The scoop on a classroom robot's loader needs a back plate. It stops a load of up to 20 g from sliding off the rear of the floor, and carries it when the loader is overhead.

Two arm plates, 3 mm thick and 77 mm apart inside, hold it; a crossbar fixes their spacing. Their slots lean the plate 30° forward over the floor. Measured up the plate from the floor's top face, each slot runs from 5.9 to 20.1 mm and is 3.25 mm wide. The loader swings the floor from 12° nose-down to 108° nose-up. Allow for a 20 N push at the middle of the plate. Pupils fit it by hand. Yearly need is 3,000.

Overhead, this plate becomes the shelf. With the floor at 108° and the plate leaning 30° over it, the shelf still slopes 12° down towards the floor, so the load settles into the corner between them.

The plate reaches 26 mm up from the floor and starts 0.25 mm above it, so the two plates do not fight for position. A 20 N push at mid-span gives 20 x 77/4 = 385 N mm, about 10 MPa in a 25.75 x 3 mm section. Acrylic carries that easily.

It is laser cut, with one 14 mm tab on each side. The tabs end flush with the arms' outer faces and have 0.5 mm lead-ins. Between the arms the plate is 76.7 mm wide, so it does not push them apart.

The part in CadQuery (millimetres):

```python
"""Scoop back."""

import cadquery as cq

SHEET = 3  # extruded acrylic to ISO 7823-2, 2.85 to 3.15
PLAY = 0.25  # of a tab in its slot: 0.1 on the thickest sheet, 0.4 on the thinnest
SHOULDER_GAP = 0.15  # at each side of a cross plate, so that the crossbar alone sets the arms' spacing
TAB_LEAD = 0.5
TIE = 60
INSIDE = TIE / 2
OUTSIDE = INSIDE + SHEET
CROSSBAR_PARTS = (12, 30, 35)
ARM_IN = sum(CROSSBAR_PARTS) / 2
ARM_OUT = ARM_IN + SHEET
BACK_H = 26
BACK_TABS = [(6, 20)]


def tabbed(rear, front, tabs, tip=OUTSIDE, gap=SHOULDER_GAP):
    """A cross plate, drawn flat, with tabs on both sides that have a lead-in. Here rear and front are its lower and upper edges, up the plate from the floor's top face."""
    plate = (
        cq.Workplane("XY")
        .center(0, (rear + front) / 2)
        .rect(2 * (tip - SHEET - gap), front - rear)
        .extrude(SHEET)
    )
    for start, end in tabs:
        tab = (
            cq.Workplane("XY")
            .center(0, (start + end) / 2)
            .rect(2 * tip, end - start)
            .extrude(SHEET)
            .edges("|Z")
            .chamfer(TAB_LEAD)
        )
        plate = plate.union(tab)
    return plate


result = tabbed(PLAY, BACK_H, BACK_TABS, ARM_OUT)
```
